An air cylinder in a robot gripper pulls two steel levers at once, and this part links them to its rod. The rod is 16 mm across, with an M8 thread 13 mm deep in its end. The levers lie side by side, 9.7 mm over both, and are driven by one 5 mm hardened pin, 20 mm long, 12 mm below the rod's end. They tilt about 10° either way, and their forks rise almost 8 mm above the pin. The rod must not turn in use. The pull reaches 362 N, over a 10 mm stroke, in a slot 20.6 mm wide. 500 a year.

The pull is small, so fit and wear decide. A turned C45 piece with its own M8 stud needs no extra fastener. The stud is 10 mm long, with a 6.2 mm relief at its root so that the shoulder seats flat on the rod. At that weakest section the pull gives 362 / 30 = 12 MPa.

The gap is 10.2 mm wide, about 0.25 mm clear on each side of the levers. They run freely, and their flat sides keep the rod from turning. It is cut to 8.5 mm above the pin, clear of the tilting levers.

An 18 mm body leaves 3.9 mm cheeks beside the gap and still passes the 20.6 mm slot. The pin is pressed into both cheeks. Its hole is reamed before the gap is milled, while the metal is still solid, so the two halves line up. The piece is blackened.

The model, in build123d:

```python
"""Rod clevis, stud up. The rod's end lies at z = -17; z = 0 is the cylinder's face, with the rod out."""

import math
from collections import namedtuple
from build123d import *

UP = (0, 0, 1)
DOWN = (0, 0, -1)
FRONT = (-1, 0, 0)
NEAR = (0, -1, 0)
FAR = (0, 1, 0)
Holes = namedtuple("Holes", "out level spots d depth kind", defaults=("drilled",))
Pocket = namedtuple("Pocket", "out level corners depth")
Groove = namedtuple("Groove", "out level centre radius width depth start end", defaults=(0, 360))


def polar(radius, angle, centre=(0, 0)):
    return centre[0] + radius * math.cos(math.radians(angle)), centre[1] + radius * math.sin(math.radians(angle))


def oblong(u0, u1, v0, v1, radius):
    return [(u0, v1, radius), (u1, v1, radius), (u1, v0, radius), (u0, v0, radius)]


def point(out, level, spot):
    """A spot of a face in space."""
    axis = [abs(c) for c in out].index(1)
    return (*spot[:axis], level, *spot[axis:2])


LEAD_IN = 0.5
PRESS = 0.02
PITCH = {3: 0.5, 4: 0.7, 5: 0.8, 6: 1, 8: 1.25}
ROD_END = -17
ROD_PIN = -29
ROD_PIN_D = 5
CLEVIS_D, CLEVIS_STUD, CLEVIS_ROOT, CLEVIS_END, CLEVIS_GAP = 18, 10, -20.5, -35, 10.2


def frame(out, level, spot=(0, 0), turn=0):
    """The place of a part that stands on a face: its z along out, its x turned from the face's first axis toward the second."""
    return Plane(point(out, level, spot), x_dir=point(out, 0, polar(1, turn)), z_dir=out).location


def contour(corners, out=UP, level=0):
    """A polygon whose corners (u, v, radius) are rounded."""
    spots, bends = [Vector(point(out, level, c)) for c in corners], []
    for a, p, b, corner in zip(spots[-1:] + spots[:-1], spots, spots[1:] + spots[:1], corners):
        back, on = (a - p).normalized(), (b - p).normalized()
        half, radius = math.acos(back.dot(on)) / 2, corner[2]
        bends.append((p + back * (radius / math.tan(half)), p + (back + on).normalized() * (radius / math.sin(half) - radius), p + on * (radius / math.tan(half))))
    edges = []
    for bend, following in zip(bends, bends[1:] + bends[:1]):
        edges += [Edge.make_three_point_arc(*bend)] if bend[0] != bend[2] else []
        edges.append(Edge.make_line(bend[2], following[0]))
    return Wire(edges)


def prism(corners, out, level, length):
    return Solid.extrude(Face(contour(corners, out, level)), Vector(out) * length)


def cutters(cut):
    """The solids that a machined feature takes away."""
    if isinstance(cut, Pocket):
        return [prism(cut.corners, cut.out, cut.level, -cut.depth)]
    if isinstance(cut, Groove):
        inner, outer = cut.radius - cut.width / 2, cut.radius + cut.width / 2
        place = frame(cut.out, cut.level, cut.centre, cut.end if cut.out in (FAR, DOWN, FRONT) else cut.start)
        section = Face(Wire.make_polygon([(inner, 0, 0), (outer, 0, 0), (outer, 0, -cut.depth), (inner, 0, -cut.depth)]))
        ends = [polar(cut.radius, angle, cut.centre) for angle in (cut.start, cut.end) if cut.end - cut.start < 360]
        return [place * Solid.revolve(section, cut.end - cut.start, Axis.Z), *cutters(Holes(cut.out, cut.level, ends, cut.width + 0.02, cut.depth))]
    r, bottom = cut.d / 2, -cut.depth - 0.8 * (cut.kind == "reamed")
    profile = [(r + LEAD_IN, 0), (r, -LEAD_IN), (r, bottom)] if cut.kind == "seat" else [(r, 0), (r, bottom)]
    if cut.kind == "tapped":
        profile += [(r - PITCH[cut.d] / 2, bottom), (r - PITCH[cut.d] / 2, bottom - 2 * PITCH[cut.d])]
    profile = [(0, 0), *profile, (0, profile[-1][1])]
    hole = Solid.revolve(Face(Wire.make_polygon([(x, 0, z) for x, z in profile])), 360, Axis.Z)
    return [frame(cut.out, cut.level, spot) * hole for spot in cut.spots]


def machine(cuts):
    """Takes a piece's holes, pockets and grooves out of the part that is being built."""
    add([tool for cut in cuts.values() for tool in cutters(cut)], mode=Mode.SUBTRACT)


def half_section(*corners):
    """The sketch of a turned piece: corners as (diameter, z), with a chamfer's size as third."""
    spots, result = [Vector(c[0] / 2, 0, c[1]) for c in corners], []
    for a, p, b, corner in zip(spots[-1:] + spots[:-1], spots, spots[1:] + spots[:1], corners):
        result += [p + (q - p).normalized() * corner[2] for q in (a, b)] if len(corner) > 2 else [p]
    return Face(Wire.make_polygon(result))


def ring_section(bore, d, z0, z1):
    return half_section((bore, z0), (d, z0), (d, z1), (bore, z1))


Turned = namedtuple("Turned", "outside inside cuts")


def make_turned(piece):
    inside = piece.inside or [(0, piece.outside[0][1]), (0, piece.outside[-1][1])]
    with BuildPart() as part:
        revolve(half_section(*piece.outside, *inside[::-1]), Axis.Z)
        if piece.cuts:
            machine(piece.cuts)
    return part.part


CLEVIS = Turned([(CLEVIS_D, CLEVIS_END, 1), (CLEVIS_D, ROD_END, LEAD_IN), (8, ROD_END), (8, ROD_END + CLEVIS_STUD, 0.8)], None,
                {"gap": Pocket(DOWN, CLEVIS_END, oblong(-CLEVIS_D, CLEVIS_D, -CLEVIS_GAP / 2, CLEVIS_GAP / 2, 4), CLEVIS_ROOT - CLEVIS_END),
                 "pin hole": Holes(NEAR, -CLEVIS_D / 2, [(0, ROD_PIN)], ROD_PIN_D - PRESS, CLEVIS_D + 1, "reamed")})
CLEVIS_RELIEF = (6.2, 2)  # diameter and width, at the root of the M8 thread

with BuildPart() as part:
    add(make_turned(CLEVIS))
    revolve(ring_section(CLEVIS_RELIEF[0], 9, ROD_END, ROD_END + CLEVIS_RELIEF[1]), Axis.Z, mode=Mode.SUBTRACT)

result = part.part
```
